One side of a syringe drive needs a closing plate that also ties the frame together and carries the circuit board. Positions are (back from the front face, up from the soles), in mm.

The plate fills a rebate in the front plate, 3 deep and from 25.8 to 231.2 high, and ends flush with the back at 120.6. M2.5 threads wait behind it at (3.2, 65), (3.2, 212.5), (25.3, 29.2), (95.3, 29.2), (13.8, 117.5), (13.8, 166) and (34.5, 203.5). The board needs M3 fixings 3 mm inside the plate at (112.7, 79.8), (112.7, 191.7) and (49.9, 208.1). M3 screws from inside pull a rail support, pocketed 4.6 wide and 3.3 deep, against it at (13.8, 90.3) and (13.8, 191.7). A 1.5 mm guard closes the back up to 208, and its edge should tuck 1 mm into the plate. The outside must be flush. Build rate is 500 a year.

The rebate sets the thickness at 3 mm. The blank is laser-cut 6061, and holes, countersinks and rear rebate follow on the mill.

All seven M2.5 screws are countersunk to keep the outside flush. The cone takes 1.4 mm, so 1.6 mm of plain hole remains under each head.

For the five M3 fixings I use self-clinching standoffs, 6 mm long. Their hexagon heads sink flush into the outer face and their barrels stand 3 mm inside, which is the distance the board asks for. Threads cut in the plate itself would be only 3 mm long and would leave the board without spacing.

Along the rear edge a step 1.9 mm wide and 1.4 mm deep takes the guard's edge with 0.4 mm of play. The upper rear corner is cut away from 208 mm up, level with the top of the guard's back.

The model, in FreeCAD:

```python
"""Side plate. Its inner face is z = 0; a rebate along the rear edge backs the guard. The standoffs' heads sink their own seats, and the metal closes on their barrels."""

import math
import FreeCAD as App
import Part
from FreeCAD import Vector

DEPTH = 120.6
PLATE = 6.35  # front plate, base and rear foot
FOOT_H = 26
SIDE_T = 3
SIDE_TOP = 231
NOTCH_X, NOTCH_Z = -85, 208  # the side plate's notch beside the valve motor
GUARD_T = 1.5
BASE_MID = FOOT_H + PLATE / 2
BRIDGE_Z, BRIDGE_T = 198.5, 10
BRIDGE_MID = BRIDGE_Z + BRIDGE_T / 2
FRAME_M = 2.5  # thread of the frame's screws
SINK_D = 5.7  # countersink for ISO 10642 M2.5
FRONT_EDGE_SCREWS = [(-PLATE / 2, 65), (-PLATE / 2, 212.5)]
BASE_EDGE_SCREWS = [(-DEPTH / 2 + s * 35, BASE_MID) for s in (1, -1)]
SUPPORT_LINE = -13.8  # two screws and two standoffs hold the guide support along this line
SUPPORT_SIDE_SCREWS = [(SUPPORT_LINE, z) for z in (117.5, 166)]
BRIDGE_EDGE_SCREW = (-34.5, BRIDGE_MID)
SIDE_SCREWS = [*FRONT_EDGE_SCREWS, *BASE_EDGE_SCREWS, *SUPPORT_SIDE_SCREWS, BRIDGE_EDGE_SCREW]
STANDOFF_REAR, STANDOFF_UPPER = -112.7, 191.7
BOARD_STANDOFFS = [(STANDOFF_REAR, 79.8), (STANDOFF_REAR, STANDOFF_UPPER), (-49.9, 208.1)]
SUPPORT_STANDOFFS = [(SUPPORT_LINE, z) for z in (90.3, STANDOFF_UPPER)]
STANDOFFS = [*BOARD_STANDOFFS, *SUPPORT_STANDOFFS]
STANDOFF_AF, STANDOFF_TURN = 4.8, -20  # self-clinching M3 x 6: the head lies flush with the outer face
STANDOFF_L = 6
STANDOFF_D = 4.2
STANDOFF_HEAD = 0.9
STANDOFF_NECK = 3.8
STANDOFF_GROOVE = 0.35
CLINCH_D = 4.3
GUARD_PLAY = 0.4
GUARD_TUCK = 1
PRESS = 0.02
CLEAR = {2: 2.4, 2.5: 2.9, 3: 3.4, 4: 4.5, 5: 5.5}
DOWN = App.Rotation(Vector(1, 0, 0), 180)


def hexagon(af):
    r = af / 2 / math.cos(math.radians(30))
    corners = [Vector(r * math.cos(math.radians(a)), r * math.sin(math.radians(a)), 0) for a in range(0, 360, 60)]
    return Part.Face(Part.makePolygon([*corners, corners[0]]))


def countersunk(depth):
    """Room of a countersunk hole for a frame screw, down from z = 0."""
    top, r = SINK_D / 2, CLEAR[FRAME_M] / 2
    sink = Part.makeCone(top, r, top - r, Vector(0, 0, 0), Vector(0, 0, -1))
    shank = Part.makeCylinder(r, depth - (top - r), Vector(0, 0, -depth))
    return sink.fuse(shank).removeSplitter()


def side_outline():
    points = [(0, FOOT_H), (0, SIDE_TOP), (NOTCH_X, SIDE_TOP), (NOTCH_X, NOTCH_Z), (-DEPTH, NOTCH_Z), (-DEPTH, FOOT_H)]
    return Part.Face(Part.makePolygon([Vector(x, z, 0) for x, z in [*points, points[0]]]))


TUCK_W, TUCK_DEEP = GUARD_T + GUARD_PLAY, GUARD_TUCK + GUARD_PLAY


def clinch_shape(d):
    """A clinch standoff's hexagon head, the groove that the plate's metal flows into, and its barrel, up from z = 0."""
    r, neck, groove = d / 2, STANDOFF_NECK / 2, STANDOFF_HEAD + STANDOFF_GROOVE
    head = hexagon(STANDOFF_AF).extrude(Vector(0, 0, STANDOFF_HEAD))
    waist = Part.makeCylinder(neck, STANDOFF_GROOVE, Vector(0, 0, STANDOFF_HEAD))
    barrel = Part.makeCylinder(r, STANDOFF_L - groove, Vector(0, 0, groove))
    return head.multiFuse([waist, barrel]).removeSplitter()


clinched = True

plate = side_outline().extrude(Vector(0, 0, SIDE_T))

screw_room = countersunk(SIDE_T)
for x, z in SIDE_SCREWS:
    plate = plate.cut(screw_room.translated(Vector(x, z, SIDE_T)))

if clinched:
    standoff_room = clinch_shape(STANDOFF_D - PRESS)
else:
    standoff_room = Part.makeCylinder(CLINCH_D / 2, SIDE_T)
turn = DOWN * App.Rotation(Vector(0, 0, 1), STANDOFF_TURN)
for x, z in STANDOFFS:
    place = App.Placement(Vector(x, z, SIDE_T), turn)
    plate = plate.cut(standoff_room.transformed(place.toMatrix()))

plate = plate.cut(Part.makeBox(TUCK_W, NOTCH_Z - FOOT_H, TUCK_DEEP, Vector(-DEPTH, FOOT_H, 0)))

result = plate.removeSplitter()
Part.show(result)
```
